A robotic tug carries a battery pack in a weatherproof box on its hull wall. Design the box shell; floor and lid are separate. Datum: hinge axis at mid-length; x outward, y rearward, z up, in mm.

- Hull wall face at x = -3.6, with M5 threads at y = ±134.5, z = -81, -206 and -271.
- Pack: 14 kg, x 20.4 to 179.4, 266 long, lifted out upward. Foam locates it.
- It stands on a 3 mm floor plate, top at z = -286, welded into the shell.
- The lid falls outward at 27°. Its squeezed foam ends 13.2 below the axis, square to the lid.
- A latch screw, M5, at each end: x = 91.4, z = -102.7.
- Front face at y = -152.5 carries a skid block on five M5 screws: x = 110.4 and 164.4 at z = -297.5 and -310.5; x = 137.4 at -297.5.
- The tyre's inner face comes in to x = 215 when the wheel drops.
- Rain and mud; 30 a year.

The hull wall can serve as the fourth side, so the shell is one strip of 3 mm S235, laser cut and folded four times. Two 30 mm flanges lie against the wall and take the six screws. At 30 a year this needs no tool.

The outer face stands at x = 191.4. That leaves 9 mm inside for foam beside the pack, and 24 mm to the tyre at its closest. At each end the foam has 16.5 mm.

The upper screws are reached from the open top. For the lower four, 8 mm holes in the outer face let a key through. Left open, they would let in the tyre's mud and spray, so each gets a rubber blanking plug for an 8 mm hole once its screw is tight.

The end walls are cut at 27°, so that their edges press evenly into the lid's foam. The outer wall's top edge stands 219 to 222 mm from the hinge axis, measured down the lid's slope. Lid and foam that end at 218 miss it, and let rain and mud in, so the lid's designer is asked to lengthen both by 6 mm, to 224. The lid's edge then comes out to x = 198, which leaves 17 mm to the tyre. This goes for the front lids only: a rear lid of 224, standing open, would catch the hitch neck as it swings over. All walls run on to z = -321, below the floor. The skid block's clinch nuts therefore sit outside the battery space, and their holes let no water in. The latch screws get clinch nuts too, as 3 mm of sheet is too thin for a good M5 thread.

CAD program (OpenSCAD, mm):

```openscad
// Right front box.

$fn = 96;
eps = 0.01;

CLEAR_5 = 5.5;

function row(count, pitch, middle = 0) =
    [for (k = [0 : count - 1]) middle + (k - (count - 1) / 2) * pitch];

function four(x, y) = [for (b = [1, -1], a = [1, -1]) [a * x, b * y]];

HALF = 150;
SKID_Z = 242;
SKID_X = 291;
SKID_SCREWS = concat(four(27, 6.5), [[0, 6.5]]);
BOX_T = 3;
BOX_OUT = 345;
BOX_LENGTH = 305;
BOX_BOTTOM = 225;
BOX_LIP = 30;
HINGE_X = 153.6;
hinge = 546;
HINGE_D = 7;
LID_SLOPE = 27;
LID_SEAL = 6.7;
LID_TOP = -HINGE_D / 2;
LATCH_RUN = 128;
LATCH_DROP = 50;
// screws: y, and height above the ground; then the diameter of the key holes, which get rubber plugs
BOX_SCREWS = [for (z = [275, 340, 465], y = row(2, BOX_LENGTH - 36)) [y, z]];
DRIVER_HOLE = 8;

CLINCH_HOLE = 6.4;
WALL_X = HALF - HINGE_X;
OUT_X = BOX_OUT - HINGE_X;
LID_UNDER = LID_TOP - BOX_T;
LATCH_AT = [
    LATCH_RUN * cos(LID_SLOPE) - LATCH_DROP * sin(LID_SLOPE),
    -LATCH_RUN * sin(LID_SLOPE) - LATCH_DROP * cos(LID_SLOPE)
];

// Height of a line that runs a depth below the lid.
function under_lid(x, depth) = (LID_UNDER - depth) / cos(LID_SLOPE) - x * tan(LID_SLOPE);

y = BOX_LENGTH / 2;
bend = 2 * BOX_T + 1;
bottom = BOX_BOTTOM - hinge;
inner = WALL_X + bend;
outer = OUT_X - bend;
rim = [
    [WALL_X - 1, -22],
    [inner, -22],
    [inner, under_lid(inner, LID_SEAL)],
    [outer, under_lid(outer, LID_SEAL)],
    [outer, under_lid(OUT_X, LID_SEAL)],
    [OUT_X + 1, under_lid(OUT_X, LID_SEAL)]
];

// The box outline, moved in by an inset, with rounded corners.
module rounded(inset, radius) {
    offset(r = radius) offset(delta = -radius - inset)
        translate([WALL_X, -y]) square([OUT_X - WALL_X, BOX_LENGTH]);
}

// The section of the folded sheet, open between the lips.
module folded() {
    difference() {
        rounded(0, bend);
        rounded(BOX_T, bend - BOX_T);
        translate([WALL_X - 1, BOX_LIP - y])
            square([BOX_T + 2, BOX_LENGTH - 2 * BOX_LIP]);
    }
}

// Holes square to the XY plane, to a depth on each side of it.
module holes(spots, d, depth = 10) {
    for (p = spots)
        translate([p[0], p[1], 0]) cylinder(d = d, h = 2 * depth, center = true);
}

difference() {
    translate([0, 0, bottom]) linear_extrude(height = -bottom) folded();

    rotate([90, 0, 0])
        linear_extrude(height = 2 * BOX_LENGTH, center = true)
            polygon(concat(rim, [[OUT_X + 1, 1], [WALL_X - 1, 1]]));

    rotate([90, 0, 90])
        holes([for (s = BOX_SCREWS) [s[0], s[1] - hinge]], CLEAR_5);

    translate([OUT_X, 0, 0]) rotate([90, 0, 90])
        holes([for (k = [0 : 3]) [BOX_SCREWS[k][0], BOX_SCREWS[k][1] - hinge]], DRIVER_HOLE);

    rotate([90, 0, 0]) holes([LATCH_AT], CLINCH_HOLE, BOX_LENGTH);

    translate([0, -y, 0]) rotate([90, 0, 0])
        holes([for (s = SKID_SCREWS) [SKID_X - HINGE_X + s[0], SKID_Z - hinge + s[1]]], CLINCH_HOLE);
}
```
